The back of a nesting shopping cart is a gate. It hangs by its top, is pushed forwards and up by the next cart, and must fall shut by itself. This part is its outline, and its hinge.

- It turns on a fixed 6 mm rod. All positions are from that rod's axis.
- Shut, its foot rests against the front of an 8 mm sill centred 142 mm ahead and 474 mm below.
- When the foot swings up past the basket's rim, the clear width is 362 mm, and the gate can float sideways by 0.8 mm.
- Four cross rails and ten upright bars of thin wire are welded to it.
- Nesting lifts it by 62°, many times a day, in rain and grit.
- It must not come off the rod.

Make 20,000 a year.

Outline and hinge can be one wire, which saves separate hinge parts and their welds. I bend 5 mm C9D wire to a U with an eye at the top of each leg.

The legs' centres are 352 mm apart, so the frame is 357 mm wide. With its sideways float it still passes the 362 mm opening. The foot lies 495 mm below the rod along the gate, which brings it against the front of the sill. As the foot hangs ahead of the rod, the gate's weight presses it back there, and no spring is needed.

Each eye has 0.3 mm of play all round the rod, so that plating and grit don't bind it. It goes over the rod and down behind, then curls in by 60° with a 4 mm tail. Only about 1.5 mm stays open between tail and leg, too little for the 6 mm rod. The rod is therefore pushed in from the side before it is welded to the cart.

CAD program (CadQuery, mm):

```python
"""Gate frame, drawn hanging plumb. The rod's axis is y, and x points ahead; shut in the cart, the foot is swung 16.7° ahead."""

from math import cos, radians, sin, tan
import cadquery as cq

TUBE = 20
LEAN = 16.5
MESH, MEDIUM, ROD, HEAVY = 4, 5, 6, 8
WIRE_R = 10
EYE_PLAY = 0.3
EYE_SLOT = 1
EYE_CLOSING = 60
EYE_TAIL = 4
FLOOR_Z = 481
FLOOR_RISE = 4
HINGE_Z = 964
GATE_HALF = 176


def slope(angle):
    return tan(radians(angle))


def floor_z(x, above):
    """Height over the ground of a point this far above the underside of the basket's sloping wire floor; the sill lies on that floor."""
    return FLOOR_Z + x * slope(FLOOR_RISE) + above / cos(radians(FLOOR_RISE))


SIDES = (-1, 1)
SILL_Z = floor_z(TUBE / 2, MESH + HEAVY / 2)
EYE = (ROD + MEDIUM) / 2 + EYE_PLAY
GATE_LENGTH = round((HINGE_Z - SILL_Z) / cos(radians(LEAN)))


def eye(y):
    """A hook over the y axis, from +x; its tail is bent in to close it."""
    half, full = radians(EYE_CLOSING / 2), radians(EYE_CLOSING)
    return (
        cq.Workplane("XZ", origin=(0, y, 0))
        .moveTo(EYE, 0)
        .threePointArc((0, EYE), (-EYE, 0))
        .lineTo(-EYE, -EYE_SLOT)
        .threePointArc(
            (-EYE * cos(half), -EYE_SLOT - EYE * sin(half)),
            (-EYE * cos(full), -EYE_SLOT - EYE * sin(full)),
        )
        .line(EYE_TAIL * sin(full), -EYE_TAIL * cos(full))
        .wire()
    )


def gate_frame_path():
    """A U that hangs down from the y axis."""
    return (
        cq.Workplane("YZ", origin=(EYE, 0, 0))
        .moveTo(-GATE_HALF, 0)
        .lineTo(-GATE_HALF, WIRE_R - GATE_LENGTH)
        .tangentArcPoint((WIRE_R - GATE_HALF, -GATE_LENGTH), relative=False)
        .lineTo(GATE_HALF - WIRE_R, -GATE_LENGTH)
        .tangentArcPoint((GATE_HALF, WIRE_R - GATE_LENGTH), relative=False)
        .lineTo(GATE_HALF, 0)
        .wire()
    )


d = MEDIUM

wire = (
    cq.Workplane("XY", origin=(EYE, -GATE_HALF, 0))
    .circle(d / 2)
    .sweep(gate_frame_path())
)
for s in SIDES:
    wire = wire.union(
        cq.Workplane("XY", origin=(EYE, s * GATE_HALF, 0))
        .circle(d / 2)
        .sweep(eye(s * GATE_HALF))
    )

result = wire
```
